In a drone's direct-drive motor, the propeller is screwed to a rotating bell. This shaft ties the bell to the bearings. Heights are from the upper face of the upper bearing.

- Two 6004 bearings (20 bore, 12 wide), from 0 to -12 and from -26 to -38, with a spacer between their inner rings. An inner ring is 27 across.
- The bell's 20 mm bore runs from +4 to +16.
- At each end a ring 25 across, with an 8.5 hole and an M8 screw, must clamp the stack: inner rings below, bell above.
- Lift 496 N upward, at up to 2,600 rpm. The drive torque stays in the bell.
- Damp, with pesticide mist.
- Needed: 2,000 a year.

The shaft carries lift and keeps the bell true, but passes no drive torque, so it needs no key or spline. Stainless 303 turns easily and resists the damp, and the shape is pure turning.

A collar 26 mm across and 4 mm long fills the space between bearing and bell. It is the shoulder for both clamped stacks. At 26 mm it bears on the 27 mm inner ring and stays off the seal and outer ring.

Below the collar the shaft is 20 mm for the bearings. Above it is 19.97 mm, so that the bell slides on but stays centred. Both ends stop 0.3 mm short of their stacks, so the end rings press on bearing and bell and never on the shaft.

Each end is tapped M8, 15 mm deep. The lift puts 496 N / 36.6 mm² = 14 MPa on a screw, so the clamping sets the size and not the lift.

The part in build123d (millimetres):

```python
"""Motor shaft, z up. The upper face of the upper bearing, where the brief's heights start, is at z = 82."""

import math
from collections import namedtuple
from build123d import *

PITCH = {2.5: 0.45, 3: 0.5, 4: 0.7, 5: 0.8, 6: 1, 8: 1.25, 10: 1.5, 12: 1.75}
TAP_DRILL = {3: 2.5, 4: 3.3, 5: 4.2, 6: 5, 8: 6.8, 10: 8.5}
PZ = (0, 0, 1)
NZ = (0, 0, -1)


def tan(angle):
    return math.tan(math.radians(angle))


def turned(profile):
    """A solid of revolution about z from the corners (radius, z) of its half section."""
    with BuildPart() as part:
        with BuildSketch(Plane.XZ) as half:
            add(outline(profile))
        revolve(half.sketch, Axis.Z)
    return part.part


def outline(points):
    """A face from (x, y) corners; a third number rounds that corner."""
    flat = [p[:2] for p in points]
    area = sum(a[0] * b[1] - b[0] * a[1] for a, b in zip(flat, flat[1:] + flat[:1]))
    with BuildSketch() as sketch:
        Polygon(*(flat if area > 0 else flat[::-1]), align=None)
        for x, y, radius in (p for p in points if len(p) > 2):
            fillet(sketch.vertices().sort_by_distance((x, y, 0))[0], radius)
    return sketch.sketch


Bore = namedtuple("Bore", "at along d depth tap thread ream flat", defaults=(0, 0, False, False))


def tapped(at, along, size, thread):
    return Bore(at, along, TAP_DRILL[size], thread + 3 * PITCH[size], size, thread)


def drills(holes):
    """What the drills and taps take away; depths are to the end of the full diameter."""
    cutters = []
    for hole in holes:
        radius, point = hole.d / 2, 0 if hole.flat else hole.d / 2 / tan(59)
        mouth = [(hole.tap / 2, -1), (hole.tap / 2, hole.thread), (radius, hole.thread)] if hole.tap else [(radius, -1)]
        cutters.append(Plane(origin=hole.at, z_dir=hole.along) * turned([(0, -1), *mouth, (radius, hole.depth), (0, hole.depth + point)]))
    return cutters


BEARING_W = 12
BEARING_Z = (44, 70)
SHAFT_D = 20
BELL_Z = (50, 95)
BELL_WEB = 86
PILOT_TOP = BELL_Z[1] + 3
HUB_TOP = BEARING_Z[1] + BEARING_W
SHAFT_Z = (BEARING_Z[0] + 0.3, PILOT_TOP - 0.3)
SHAFT = [(0, SHAFT_Z[0]), (SHAFT_D / 2 - 0.5, SHAFT_Z[0]), (SHAFT_D / 2, SHAFT_Z[0] + 0.5), (SHAFT_D / 2, HUB_TOP), (13, HUB_TOP), (13, BELL_WEB),
         (SHAFT_D / 2 - 0.015, BELL_WEB), (SHAFT_D / 2 - 0.015, SHAFT_Z[1] - 0.5), (SHAFT_D / 2 - 0.5, SHAFT_Z[1]), (0, SHAFT_Z[1])]
SHAFT_HOLES = [tapped((0, 0, SHAFT_Z[0]), PZ, 8, 15), tapped((0, 0, SHAFT_Z[1]), NZ, 8, 15)]

with BuildPart() as part:
    add(turned(SHAFT))
    add(drills(SHAFT_HOLES), mode=Mode.SUBTRACT)

result = part.part
```
